Two upright ribs stiffen the thin base plate of a wheeled robot and carry its front castors. Datum: the drive axle's line, y to the rear, z from the floor.
- Base plate: top at 32 mm, 2.5 mm thick, slots 16.3 x 2.8 mm at y = -182, -50, 50 and 190.
- Nose plate for three castors: 70 to 72.5 mm high, y = -279 to -215, with the same slot at -247. The space under it stays free.
- A drive motor, 36 mm across, passes through each rib at y = 0, 62.5 mm high, and goes in from the side. Over a hollow in the floor it drops by up to 10 mm.
- A battery strap is held by an M4 screw at y = -126, 92 mm high.
- A deck lies 160 mm high, on pillars at y = ±52.
- Worst load, tipping forward: 190 N up on each rib, at y = -270.
- Dry indoor use. 400 a year.

The rib is a flat profile, laser-cut from 2.5 mm S235, welded to both plates and powder-coated with them. Tabs 16 mm long drop into the slots and set its place before welding, so no jig has to measure it.

The motor decides the weakest section. An arch 48 mm wide clears it by 6 mm all round and is open at the bottom, so that the motor can drop; at its lowest it still clears the base plate by 2.5 mm. Above it 27.5 mm of rib remains, up to 114 mm high. Tipping gives 190 N × 218 mm = 41 N m at the front pillars. Even if all of that reached the arch, the stress would be 41,400 / 315 = 131 MPa, without help from the base plate. S235 yields at 235 MPa.

At the front the rib steps up to the nose plate with a 12 mm radius in the corner. Toward the rear it slopes down to 50 mm. Four round windows take out weight, and the strap's hole is tapped M4.

The part in OpenSCAD (millimetres):

```openscad
// Base rib. Welded upright on the base plate, from the nose plate to the rear castor; x to the rear, y up.

$fn = 96;

BASE_Z = 29.5;
BASE_T = 2.5;
BASE_TOP = BASE_Z + BASE_T;
WHEEL_D = 125;
AXLE_Z = WHEEL_D / 2;
RIB_FRONT = -195;
RIB_ARCH = 24;
RIB_TABS = [-182, -50, 50, 190];
RIB_TAB = 16;
RIB_TOP = [[-278, 82, 4], [-240, 98, 20], [-170, 100], [-50, 114, 40], [50, 114, 40], [212, 50, 6]];
RIB_WINDOWS = [[-162, 66, 42], [-90, 70, 46], [84, 65, 42], [140, 54, 24]];
CASTOR_H = 70;
FRONT_CASTOR_Y = -247;
BATTERY_Y = -126;
STRAP_SCREW_Z = 92;

function spot(corner) = [corner[0], corner[1]];
function unit(v) = v / norm(v);

// Points of the arc of radius r that rounds the corner at here.
function arc(before, here, after, r) =
    let (
        u = unit(before - here),
        v = unit(after - here),
        half = acos(u * v) / 2,
        centre = here + unit(u + v) * r / sin(half),
        start = here + u * r / tan(half) - centre,
        from = atan2(start[1], start[0]),
        sweep = sign(cross(v, u)) * (180 - 2 * half),
        steps = ceil($fn * abs(sweep) / 360)
    )
    [for (i = [0:steps]) centre + r * [cos(from + sweep * i / steps), sin(from + sweep * i / steps)]];

// A face through corners [x, y] or [x, y, radius].
module rounded(corners) {
    n = len(corners);
    polygon([
        for (k = [0:n - 1])
            let (corner = corners[k], here = spot(corner))
            each len(corner) < 3
                ? [here]
                : arc(spot(corners[(k + n - 1) % n]), here, spot(corners[(k + 1) % n]), corner[2])
    ]);
}

nose = CASTOR_H + BASE_T;
arch = AXLE_Z + RIB_ARCH;
last = len(RIB_TOP) - 1;
under = [
    [RIB_TOP[0][0], nose],
    [RIB_FRONT, nose, 12],
    [RIB_FRONT, BASE_TOP],
    [-RIB_ARCH, BASE_TOP],
    [-RIB_ARCH, arch, RIB_ARCH],
    [RIB_ARCH, arch, RIB_ARCH],
    [RIB_ARCH, BASE_TOP],
    [RIB_TOP[last][0], BASE_TOP]
];

module rib() {
    linear_extrude(height = BASE_T)
        difference() {
            union() {
                rounded(concat(under, [for (k = [last:-1:0]) RIB_TOP[k]]));
                for (at = concat([[FRONT_CASTOR_Y, nose]], [for (y = RIB_TABS) [y, BASE_TOP]]))
                    translate(at)
                        square([RIB_TAB, 2 * (BASE_T - 0.3)], center = true);
            }
            for (w = RIB_WINDOWS)
                translate(spot(w))
                    circle(d = w[2]);
            translate([BATTERY_Y, STRAP_SCREW_Z])
                circle(d = 4);
        }
}

rib();
```
